Behind the right drive wheel of a robotic mower there is an open corner between the rear guard and the handle's arm, where twigs lodge. We want it filled by a light block.

In mm, with x aft from the drive axle, y to the right of the middle and z from the lawn: the guard's floor, 3 thick, has its top at z 61, with 4 mm holes at (152, 106) and (159, 138) that are open from below. The guard's rim leaves the floor free up to x 167 and y 162. The handle's arm passes above; its underside is at z 90 at x 136 and rises to 96 at x 166. Ahead of x 135, ribs under the arm reach down to z 74.

Somebody's shoe may push the top forward with 50 N. It is wet and muddy there, and the sun reaches it. One per machine, 3,000 a year.

The block only fills space, so it is a hollow moulding with 2.2 mm walls instead of a solid lump that would sink and cool slowly. PP-GF30 stands mud and holds screws well; for the sun it must be a black, UV-stabilised grade, as plain PP turns brittle.

It stands on the guard's floor and rises 24 to z 85, at least 5 under the handle's arm. The side toward the tail keeps that height. Ahead of it most of the top steps down to near z 78, open toward the front, and the top falls by 24° toward the outer tip. The top is closed and 2.2 thick, and walls, ribs and eyes reach down from it to an open foot, which the guard's floor covers. A lattice of five ribs fore and aft and one across, 2 thick at the top and 1.6 at the foot, braces the walls. Open above and closed below, its cells would be some 13 deep and without a drain, and would catch twigs, mud and water in the very corner that the block should fill.

Two eyes in the lattice take 3.5 × 13 thread-forming screws from below. After the 3 mm floor each bites 10. Both eyes are 9 across, which leaves 3 round the hole; 13 would leave 5, over twice the wall, and would sink and cool slowly. A pit above each eye thins the plastic over the hole to 2. It is 5.5 across, as one of 9 would leave less than 1 of the closed top to hold the eye. A shoe's 50 N at a height of 24 makes 1.2 N m. The foot tips about its front edge, 12 to 14 ahead of the screws, so the two share about 95 N.

The part in CadQuery (millimetres):

```python
"""Right corner block."""

import math
import cadquery as cq

PIN_DRAFT = 0.6
WALL = 3.0
GUARD_Z = 58
CORNER = [(136, 94, 3), (168, 94, 5), (168, 148, 5), (152, 162, 2), (149, 122, 8), (136, 112, 3)]
CORNER_TOP, CORNER_SCREWS = 85, [(152, 106), (159, 138)]
STEP_Z, LATTICE_Y, CORNER_SLOPE = 77.5, (117, 127, 147), (134, 24)  # height of the step in the top; slope of the top: from y, angle


def tan(degrees):
    return math.tan(math.radians(degrees))


def rect(x0, x1, y0, y1, r=0):
    return [(x0, y0, r), (x1, y0, r), (x1, y1, r), (x0, y1, r)]


def outline(corners, grow=0.0):
    """The closed wire through corners (u, v, radius), with its sides moved out by grow."""
    if sum(a[0] * b[1] - b[0] * a[1] for a, b in zip(corners, corners[1:] + corners[:1])) < 0:
        corners = corners[::-1]
    points, turns = [cq.Vector(c[0], c[1], 0) for c in corners], []
    for i, p in enumerate(points):
        come, go = (p - points[i - 1]).normalized(), (points[(i + 1) % len(points)] - p).normalized()
        out = cq.Vector(come.y + go.y, -come.x - go.x, 0) * (1 / (1 + come.dot(go)))
        way, r = math.copysign(1, come.cross(go).z), corners[i][2]
        p, r = p + out * grow, r and max(r + way * grow, 0.5)
        back = r * math.sqrt((1 - come.dot(go)) / (1 + come.dot(go)))
        middle = p + out.normalized() * (way * r * (1 - out.Length))
        turns.append((p - come * back, middle, p + go * back, r))
    wire = cq.Workplane("XY").moveTo(turns[-1][2].x, turns[-1][2].y)
    for a, middle, b, r in turns:
        wire = wire.lineTo(a.x, a.y)
        if r:
            wire = wire.threePointArc((middle.x, middle.y), (b.x, b.y))
    return wire.close()


def slab(corners, z0, z1, draft, grow=0.0):
    """A prism along z that narrows by its draft from z0 toward z1."""
    solid = outline(corners, grow).extrude(abs(z1 - z0), taper=draft)
    return (solid if z1 > z0 else solid.mirror("XY")).translate((0, 0, z0))


def post(x, y, d, z0, z1, draft):
    """A round post or core pin, d across at z0, that narrows by its draft toward z1 (widens, if negative)."""
    high = abs(z1 - z0)
    way = cq.Vector(0, 0, math.copysign(1, z1 - z0))
    return cq.Solid.makeCone(d / 2, d / 2 - high * tan(draft), high, cq.Vector(x, y, z0), way)


def core_pin(x, y, d, mouth, tip):
    """The drafted pin that forms a hole for a thread-forming screw; it is d across at half its length."""
    return post(x, y, d + abs(tip - mouth) * tan(PIN_DRAFT), mouth, tip, PIN_DRAFT)


foot, skin = GUARD_Z + WALL, 2.2  # skin: thickness of walls and top
(x0, y0), (x1, y1) = CORNER_SCREWS
step = rect(125, x1 - 1, y0 - 2, y1 + 25)
slope = cq.Plane(origin=(0, CORNER_SLOPE[0], CORNER_TOP), xDir=(1, 0, 0), normal=(0, tan(CORNER_SLOPE[1]), 1))


def above_step(grow=0.0):
    """The space over the step, with its floor and sides moved out by grow; it widens upward."""
    top, floor = CORNER_TOP + 1, STEP_Z - grow
    return slab(step, top, floor, 3, grow + (top - floor) * tan(3))


def above_slope(offset=0.0):
    """The space over the slope of the top."""
    return cq.Workplane(slope).workplane(offset=offset).rect(400, 200).extrude(60)


# The room is open at the foot, and follows the closed top with its slope and step
room = (
    slab(CORNER, foot - 1, CORNER_TOP - skin, 0.5, -2.2 - skin)
    .cut(above_slope(-skin))
    .cut(above_step(skin))
)
# Lattice and the two eyes that take its screws reach down from the top
for y in (*LATTICE_Y, y0, y1):
    room = room.cut(slab(rect(130, 175, y - 1, y + 1), CORNER_TOP, foot - 2, 0.5))
room = room.cut(slab(rect(x1 - 1, x1 + 1, 90, y1), CORNER_TOP, foot - 2, 0.5))
for x, y in CORNER_SCREWS:
    room = room.cut(cq.Workplane(obj=post(x, y, 9, foot - 2, CORNER_TOP, -0.5)))

# The top steps down ahead of the tail side, and falls toward the outer tip
block = (
    slab(CORNER, foot, CORNER_TOP, 0.5, -2.2)
    .cut(room)
    .cut(above_step())
    .cut(above_slope())
)
# Screw holes from below, and the pits that keep the plastic above them thin
for x, y in CORNER_SCREWS:
    block = block.cut(cq.Workplane(obj=core_pin(x, y, 2.8, foot - 1, foot + 13)))
    block = block.cut(cq.Workplane(obj=post(x, y, 5.5, CORNER_TOP, foot + 15, 1)))

result = block
```
